Outer housing of a desktop coin sorter, 20,000 a year. Millimetres: heights from the table, the rest from the vertical axis, angles from the front.
- Base, radius 130, heights 8–22: 4.2 screws at height 15.5, ±96° and 180°. The housing lifts the loaded machine, 150 N, of which 120 N is coins.
- Chutes end at height 106; bins below slide out radially, up to ±84°.
- Lift-out hopper: D-shaped lip, radius 105.7, flat 62.2 forward, 2.5 thick, top at 258; legs at ±70°, ±135° hang 13.5. It mustn't tip.
- Rear cover, heights 70–255.6, edges 95 back (foot) to 69 (top): M3 screws at 74, 247.
- Panel falling 56° from 73 forward. Down it: board 156x48 at 33, face 9.3 deep, screws (±73.5, 22), (±64, 50), (±12, 52); digits 89x19 and keys 18x14 (±59.5) at 24.5; five keys 13x10.5, pitch 24, at 44; lens 94x24x0.75; films 0.254.
- Rear mains inlet 51.5x31, height 39.5.
- Cable clips at ±70°.

One injection moulding in ABS V0 gives the shell, panel and hopper seat together. Walls are 2.5 mm, and the drum tapers 1° so that the core draws out downward. Slides form the rear opening, the inlet's window and the three screw holes in the skirt.

The front is cut away up to 121 mm, clear of the chutes' ends and the bins. At the top, a 16 mm deep collar holds the hopper with 0.3 mm of play. Four ears carry its legs, and ten ribs support the lip between them, because legs alone would let it tip.

The panel has recesses exactly one film deep, so the films lie flush. The upper edge of each recess is plumb, like the upper side of the lens's rebate. Square to the panel, it would overhang the recess floor by 0.2 mm and catch the mould half that draws upward. The plumb edge widens each recess by 0.4 mm at the panel's face. The posts for the control board are hollow from the front, which avoids thick lumps under the keypad. Their screw holes are square to the sloping panel, not along the mould's pull, so they are drilled afterwards in a jig.

The cover's side edges rest on thin laps, and its screws enter metal inserts that survive repeated opening.

The model, in FreeCAD:

```python
"""Housing."""

import FreeCAD as App
import Part
from FreeCAD import Vector
from math import atan2, cos, degrees, pi, radians, sin, sqrt, tan

WALL, DRAFT, GAP = 2.5, 1, 0.3  # all mouldings
BOSS_D = 6.5
PILOT_D = 2.3
BOTTOM, TOP = 8, 258
DRUM_R, CROWN_R = 133.5, 118  # lower drum at the bottom, upper drum at the top
EDGE_R, RIM_R = 2.5, 4
LEDGE_X, LEDGE_SLOPE = -66, 38  # where the ledge leaves the top, and how it falls
PANEL_X, PANEL_SLOPE = -73, 56
CUTAWAY_X, CUTAWAY_Z = -12.5, 121
SKIRT_SCREWS, SKIRT_SCREW_Z = (96, -96, 180), 15.5
SKIRT_SEAT_D = 8.6
SKIRT_HOLE_D = 4.5
COVER_X, COVER_LEAN, COVER_Z = 69, 8, (70, 255.6)
COVER_SCREW_Z = (74, 247)
LUG = 8.5
INSERT_D = 4
COVER_LAP, COVER_LAP_T, SILL_X = 5, 1.4, 122  # the cover's side edges lie on laps
GATE_RELIEF = (8, 0.7)  # a notch under the back cover's edge clears the vestige of its gate
INLET_WINDOW = (34, 58)  # the housing slides down past the mains inlet
SEAM_R = 106
SEAM_FLAT = 62.5
COLLAR_H = 16
HOPPER_LEGS, HOPPER_LEG_R = (135, -135, 70, -70), 100.5  # the ears under the front two also hold a cable clip
SEAT_RIBS, SEAT_RIB_Y, SEAT_W = (92, 114, 153, 171), 80, 2.5  # ribs in the collar carry the lip between the legs, so that the hopper can't tip
CLIP_POST_H = 6.5
FILM_T, FILM_R, KEYPAD_Y, NAME_Y = 0.254, 126, (-7, -56), -60  # stock overlay film, 10 mil
DISPLAY_Y = -24.5
LENS = (94, 24)
LENS_T = 0.75
DIGITS, DIGIT_PITCH, DIGIT = 7, 12.7, (12.5, 19, 8)
BIG_KEY, BIG_KEY_X, SMALL_KEY, KEY_PITCH, KEY_Y = (18, 14), 59.5, (13, 10.5), 24, -44
KEYS = [((x, DISPLAY_Y), BIG_KEY) for x in (BIG_KEY_X, -BIG_KEY_X)] + [((k * KEY_PITCH, KEY_Y), SMALL_KEY) for k in range(-2, 3)]
KEY_PROUD = 0.5
SWITCH_H = 9.5
KEY_PLAY = 0.05
CONTROL_Z = KEY_PROUD - FILM_T - KEY_PLAY - SWITCH_H  # the board's face
CONTROL_SCREWS = [(side * x, y) for side in (1, -1) for x, y in ((73.5, -22), (64, -50), (12, -52))]
POST, POST_HOLLOW, POST_SHIFT = (7.2, 10.2), (3.2, 6.4), 4.7  # for the control board
DECK = 22
INLET_X = 120
INLET_Z = 39.5
PANEL = App.Placement(
    Vector(PANEL_X, 0, TOP),
    App.Rotation(
        Vector(0, -1, 0),
        Vector(cos(radians(PANEL_SLOPE)), 0, sin(radians(PANEL_SLOPE))),
        Vector(-sin(radians(PANEL_SLOPE)), 0, cos(radians(PANEL_SLOPE))),
        "ZXY",
    ),
)
INLET = App.Placement(
    Vector(INLET_X, 0, INLET_Z),
    App.Rotation(
        Vector(tan(radians(DRAFT)), 0, 1),
        Vector(0, -1, 0),
        Vector(1, 0, -tan(radians(DRAFT))),
        "ZXY",
    ),
)
COLLAR_Z = TOP - COLLAR_H


def slope(angle):
    return tan(radians(angle))


def polar(r, angle, z=0):
    return Vector(-r * cos(radians(angle)), -r * sin(radians(angle)), z)


def drum_r(z):
    return DRUM_R - (z - BOTTOM) * slope(DRAFT)


def crown_r(z):
    return CROWN_R + (TOP - z) * slope(DRAFT)


# each seat is a place and the direction that it faces
SKIRT_SEATS = [(polar(drum_r(SKIRT_SCREW_Z) - 0.7, a, SKIRT_SCREW_Z), polar(1, 90 * round(a / 90))) for a in SKIRT_SCREWS]
COVER_SEATS = [(polar(r(z) - 0.5, 180, z), polar(1, 180)) for r, z in zip((drum_r, crown_r), COVER_SCREW_Z)]


def across(points):
    """A profile of (x, z) points, extruded across the whole drum."""
    outline = Part.makePolygon([Vector(x, -2 * DRUM_R, z) for x, z in points + points[:1]])
    return Part.Face(outline).extrude(Vector(0, 4 * DRUM_R, 0))


def placed(body, plane, at=(0, 0)):
    """A body moved from the origin to a place on a plane."""
    moved = body.copy()
    moved.Placement = plane * App.Placement(Vector(at[0], at[1], 0), App.Rotation()) * body.Placement
    return moved


def upright(body):
    """The upright edges of a prism."""
    return [e for e in body.Edges if e.BoundBox.ZLength > 1]


def dee(r, flat, corner, inset=0):
    """A circle with a flat toward the front."""
    r, flat, corner = r - inset, flat - inset, corner - inset
    middle = Vector(corner - flat, sqrt((r - corner) ** 2 - (flat - corner) ** 2), 0)
    out = middle * (1 / (r - corner))
    halfway = out + Vector(-1, 0, 0)
    touch = middle + out * corner
    crest = middle + halfway * (corner / halfway.Length)
    end = Vector(-flat, middle.y, 0)
    touch_2, crest_2, end_2 = [Vector(p.x, -p.y, 0) for p in (touch, crest, end)]
    return Part.Wire([
        Part.Arc(touch_2, Vector(r, 0, 0), touch).toShape(),
        Part.Arc(touch, crest, end).toShape(),
        Part.LineSegment(end, end_2).toShape(),
        Part.Arc(end_2, crest_2, touch_2).toShape(),
    ])


def post(tip, out, height, d=BOSS_D):
    """A drafted boss whose tip, of diameter d, looks outward."""
    return Part.makeCone(d / 2, d / 2 + height * slope(DRAFT), height, tip, out * -1)


def bore(tip, out, d, depth):
    return Part.makeCylinder(d / 2, depth, tip, out * -1)


def pilot(tip, out, depth):
    """The drafted hole for a tapping screw."""
    return Part.makeCone(PILOT_D / 2, PILOT_D / 2 - depth * slope(0.5), depth, tip, out * -1)


def tapered(plan, size, z, height, angle=DRAFT):
    """A plan at level z that narrows as it rises or hangs by height."""
    wide = plan(*size).translated(Vector(0, 0, z))
    narrow = plan(*size, inset=abs(height) * slope(angle)).translated(Vector(0, 0, z + height))
    return Part.makeLoft([wide, narrow], True, True)


def oblong(length, width, corner=0, inset=0):
    x, y = length / 2 - inset, width / 2 - inset
    if not corner:
        return Part.makePolygon([Vector(*p, 0) for p in ((-x, -y), (x, -y), (x, y), (-x, y), (-x, -y))])
    corner -= inset
    x, y = x - corner, y - corner
    arcs = [
        Part.makeCircle(corner, Vector(*middle, 0), Vector(0, 0, 1), 90 * k, 90 * k + 90)
        for k, middle in enumerate(((x, y), (-x, y), (-x, -y), (x, -y)))
    ]
    edges = []
    for arc, following in zip(arcs, arcs[1:] + arcs[:1]):
        edges += [arc, Part.makeLine(arc.Vertexes[-1].Point, following.Vertexes[0].Point)]
    return Part.Wire(edges)


def rib(start, end, height, root=1.6, angle=0.6):
    run = end - start
    return (
        tapered(oblong, (run.Length, root), 0, height, angle)
        .rotated(Vector(0, 0, 0), Vector(0, 0, 1), degrees(atan2(run.y, run.x)))
        .translated((start + end) * 0.5)
    )


def drum(inset=0):
    """The outside of the housing; with an inset, the room in it."""
    far, top = DRUM_R + 10, TOP - inset
    crown = Part.makeCone(crown_r(DECK) - inset, CROWN_R - inset, top - DECK, Vector(0, 0, DECK))
    rim = [e for e in crown.Edges if e.BoundBox.ZMin > top - 1]
    crown = crown.makeFillet(RIM_R - inset, rim).common(
        Part.makeBox(2 * far, 2 * far, 2 * far, Vector((PANEL_X + LEDGE_X) / 2 - 0.5, -far, 0))
    )
    ledge_x = LEDGE_X - inset * slope(LEDGE_SLOPE / 2)
    panel_x = PANEL_X + inset * slope(PANEL_SLOPE / 2)
    side = across([
        (-far, -far), (far, -far), (far, top - (far - ledge_x) * slope(LEDGE_SLOPE)), (ledge_x, top), (panel_x, top),
        (-far, top - (far + panel_x) * slope(PANEL_SLOPE)),
    ])
    ridges = [e for e in side.Edges if e.BoundBox.ZMin > top - 1 and e.BoundBox.YLength > 1]
    body = side.makeFillet(RIM_R - inset, ridges).common(
        Part.makeCone(DRUM_R - inset, drum_r(TOP + 1) - inset, TOP + 1 - BOTTOM, Vector(0, 0, BOTTOM))
    ).Solids[0]
    if not inset:
        outline = [e for e in body.Edges if e.BoundBox.ZMin > DECK and not isinstance(e.Curve, Part.Line)]
        body = body.makeFillet(EDGE_R, outline)
    return body.fuse(crown).removeSplitter()


def cover_room():
    """What the back cover takes of the drum."""
    low, high = COVER_Z
    return across([(COVER_X + (high - low) * slope(COVER_LEAN), low), (2 * DRUM_R, low), (2 * DRUM_R, high), (COVER_X, high)])


def cover_laps():
    """A slice along the back cover's side seams."""
    low, high = COVER_Z
    foot = COVER_X + (high - low) * slope(COVER_LEAN)
    return across([(foot - WALL, low), (foot + COVER_LAP, low), (COVER_X + COVER_LAP, high), (COVER_X - WALL, high)])


def cutaway():
    return across([(-2 * DRUM_R, 0), (CUTAWAY_X + CUTAWAY_Z * slope(DRAFT), 0), (CUTAWAY_X, CUTAWAY_Z), (-2 * DRUM_R, CUTAWAY_Z)])


def film_recess(top, bottom, corner, grow=0):
    """The recess for a strip of film, whose ends follow the panel's edge and whose upper side is plumb."""
    lean = cos(radians(PANEL_SLOPE))
    a, b, middle = FILM_R + grow, (FILM_R + 0.5) / lean + grow, -PANEL_X / lean
    top, bottom, corner = top + grow, bottom - grow, corner + grow
    # find where the upper corners' arcs touch the ellipse
    low, high = 0, pi / 2
    for _ in range(60):
        t = (low + high) / 2
        facing = -atan2(a * sin(t), b * cos(t))
        x, y = a * cos(t), middle - b * sin(t)
        if y - corner * sin(facing) > top - corner:
            low = t
        else:
            high = t
    arc_x, arc_y = x - corner * cos(facing), top - corner
    wide = arc_x + corner
    mid_x, mid_y = arc_x + corner * cos(facing / 2), arc_y + corner * sin(facing / 2)
    # up to the corners' widest points, the sides are square to the panel
    ellipse = Part.Ellipse(Vector(0, middle + b, 0), Vector(-a, middle, 0), Vector(0, middle, 0))
    outline = Part.Wire([
        ellipse.toShape(pi / 2 + t, 3 * pi / 2 - t),
        Part.Arc(Vector(x, y, 0), Vector(mid_x, mid_y, 0), Vector(wide, arc_y, 0)).toShape(),
        Part.LineSegment(Vector(wide, arc_y, 0), Vector(-wide, arc_y, 0)).toShape(),
        Part.Arc(Vector(-wide, arc_y, 0), Vector(-mid_x, mid_y, 0), Vector(-x, y, 0)).toShape(),
    ])
    recess = Part.Face(outline).extrude(Vector(0, 0, -FILM_T)).common(
        Part.makeBox(2 * DRUM_R, 2 * DRUM_R, 2 * WALL, Vector(-DRUM_R, bottom, -WALL))
    )
    # from there on, the floor's outline is swept plumb, so that the mould can draw upward
    floor = Part.Face(oblong(2 * wide, 4 * corner, corner)).translated(Vector(0, top - 2 * corner, -FILM_T))
    upper = floor.extrude(Vector(0, FILM_T * slope(PANEL_SLOPE), FILM_T)).common(
        Part.makeBox(2 * DRUM_R, 2 * DRUM_R, 2 * WALL, Vector(-DRUM_R, arc_y, -WALL))
    )
    return placed(recess.fuse(upper).removeSplitter(), PANEL)


def key_hole(size, grow=0):
    """The opening for a key, with its barrel-shaped outline."""
    x, y, arch = size[0] / 2 + grow, size[1] / 2 + grow, 1.3
    outline = Part.Wire([
        Part.Arc(Vector(-x, arch - y, 0), Vector(0, -y, 0), Vector(x, arch - y, 0)).toShape(),
        Part.LineSegment(Vector(x, arch - y, 0), Vector(x, y - arch, 0)).toShape(),
        Part.Arc(Vector(x, y - arch, 0), Vector(0, y, 0), Vector(-x, y - arch, 0)).toShape(),
        Part.LineSegment(Vector(-x, y - arch, 0), Vector(-x, arch - y, 0)).toShape(),
    ])
    hole = Part.Face(outline).extrude(Vector(0, 0, -WALL))
    return hole.makeFillet(1.5 + grow, upright(hole))


def lens_seat():
    """A rebate for the display window, whose upper side is plumb."""
    half, floor = LENS[1] / 2 + GAP, -FILM_T - LENS_T
    rise, run = 4 * LENS_T * cos(radians(PANEL_SLOPE)), 4 * LENS_T * sin(radians(PANEL_SLOPE))
    reach = LENS[0] / 2 + GAP
    points = [(-half, floor), (half, floor), (half + run, floor + rise), (-half, floor + rise), (-half, floor)]
    rebate = Part.Face(Part.makePolygon([Vector(-reach, y, z) for y, z in points])).extrude(Vector(2 * reach, 0, 0))
    return placed(rebate, PANEL, (0, DISPLAY_Y))


def plumb_prism(size, floor):
    """Hangs plumb from a place on the panel, down to a floor that is square to the panel."""
    return (
        tapered(oblong, size, 14, -24)
        .translated(Vector(0, POST_SHIFT, 0))
        .rotated(Vector(0, 0, 0), Vector(1, 0, 0), -PANEL_SLOPE)
        .common(Part.makeBox(100, 100, 100, Vector(-50, floor, -50)))
    )


def board_post():
    slab = Part.makeBox(100, 100, 0.1 - WALL - CONTROL_Z, Vector(-50, -50, CONTROL_Z))
    return plumb_prism(POST, -BOSS_D / 2).common(slab)


def inlet_window():
    return placed(tapered(oblong, (*INLET_WINDOW, 3), 20, -17, 2 * DRAFT), INLET)


def gate_relief():
    width, height = GATE_RELIEF
    return Part.makeBox(
        DRUM_R, width, height, Vector(drum_r(COVER_Z[0]) - WALL + 0.1, -width / 2, COVER_Z[0] - height)
    )


CABLE_CLIPS = [polar(HOPPER_LEG_R, a, COLLAR_Z - CLIP_POST_H) for a in HOPPER_LEGS[2:]]

room = drum(WALL)
housing = drum().cut(room).cut(cutaway()).cut(cover_room())
housing = housing.fuse(room.common(cover_laps()).cut(drum(WALL + COVER_LAP_T)))

# collar for the hopper, the ribs under its lip, and the four ears that it stands on
housing = housing.fuse(tapered(dee, (SEAM_R + WALL, SEAM_FLAT + WALL, 6 + WALL), TOP - 1, 1 - COLLAR_H))
housing = housing.cut(tapered(dee, (SEAM_R, SEAM_FLAT, 6), TOP, -COLLAR_H))
for side in (1, -1):
    for a in SEAT_RIBS:
        housing = housing.fuse(rib(polar(SEAM_R - SEAT_W, side * a, COLLAR_Z), polar(SEAM_R + 1, side * a, COLLAR_Z), COLLAR_H - WALL))
    housing = housing.fuse(
        rib(
            Vector(SEAT_W - SEAM_FLAT, side * SEAT_RIB_Y, COLLAR_Z),
            Vector(-SEAM_FLAT - 1, side * SEAT_RIB_Y, COLLAR_Z),
            COLLAR_H - WALL,
        )
    )
ear = Part.makeBox(10.5, 11, WALL, Vector(-10.5 / 2, -11 / 2, 0))
ear = ear.makeFillet(1, upright(ear)).translated(Vector(-HOPPER_LEG_R - 1.25, 0, COLLAR_Z))
for a in HOPPER_LEGS:
    housing = housing.fuse(ear.rotated(Vector(0, 0, 0), Vector(0, 0, 1), a))
down = Vector(0, 0, -1)
for tip in CABLE_CLIPS:
    housing = housing.fuse(post(tip, down, CLIP_POST_H))
    housing = housing.cut(pilot(tip, down, CLIP_POST_H + 0.8))

# panel: recesses for the films, display window, key holes, bosses for the control board
housing = housing.cut(film_recess(*KEYPAD_Y, 6, GAP)).cut(film_recess(NAME_Y, -DRUM_R, 1, GAP))
length, width = DIGITS * DIGIT_PITCH + 2 * GAP, DIGIT[1] + 2 * GAP
window = Part.makeBox(length, width, WALL, Vector(-length / 2, -width / 2, -WALL))
housing = housing.cut(placed(window, PANEL, (0, DISPLAY_Y)))
for at, size in KEYS:
    housing = housing.cut(placed(key_hole(size, GAP), PANEL, at))
housing = housing.cut(lens_seat())
seat = board_post()
for at in CONTROL_SCREWS:
    housing = housing.fuse(placed(seat, PANEL, at))
screw_hole = Part.makeCylinder(PILOT_D / 2, -CONTROL_Z, Vector(0, 0, CONTROL_Z))
for at in CONTROL_SCREWS:
    housing = housing.cut(placed(screw_hole, PANEL, at))
# core out the posts, under the keypad
hollow = plumb_prism(POST_HOLLOW, 3)
for at in CONTROL_SCREWS:
    housing = housing.cut(placed(hollow, PANEL, at))

# window for the mains inlet, and the sill and bosses for the back cover
housing = housing.cut(inlet_window())
sill = (
    Part.makeBox(DRUM_R, DRUM_R, 2, Vector(SILL_X, -DRUM_R / 2, COVER_Z[0] - 2))
    .fuse(Part.makeBox(DRUM_R, LUG, LUG, Vector(SILL_X, -LUG / 2, COVER_Z[0])))
    .common(room)
)
housing = housing.fuse(sill).cut(gate_relief())
tip, out = COVER_SEATS[1]
housing = housing.fuse(post(tip + out * (0.45 - WALL), out, 8, LUG))
for tip, out in COVER_SEATS:
    housing = housing.cut(bore(tip, out, INSERT_D, 13))
for tip, out in SKIRT_SEATS:
    housing = housing.cut(Part.makeCylinder(SKIRT_SEAT_D / 2, 3, tip, out))
    housing = housing.cut(bore(tip, out, SKIRT_HOLE_D, 5))

result = housing.removeSplitter()
Part.show(result)
```
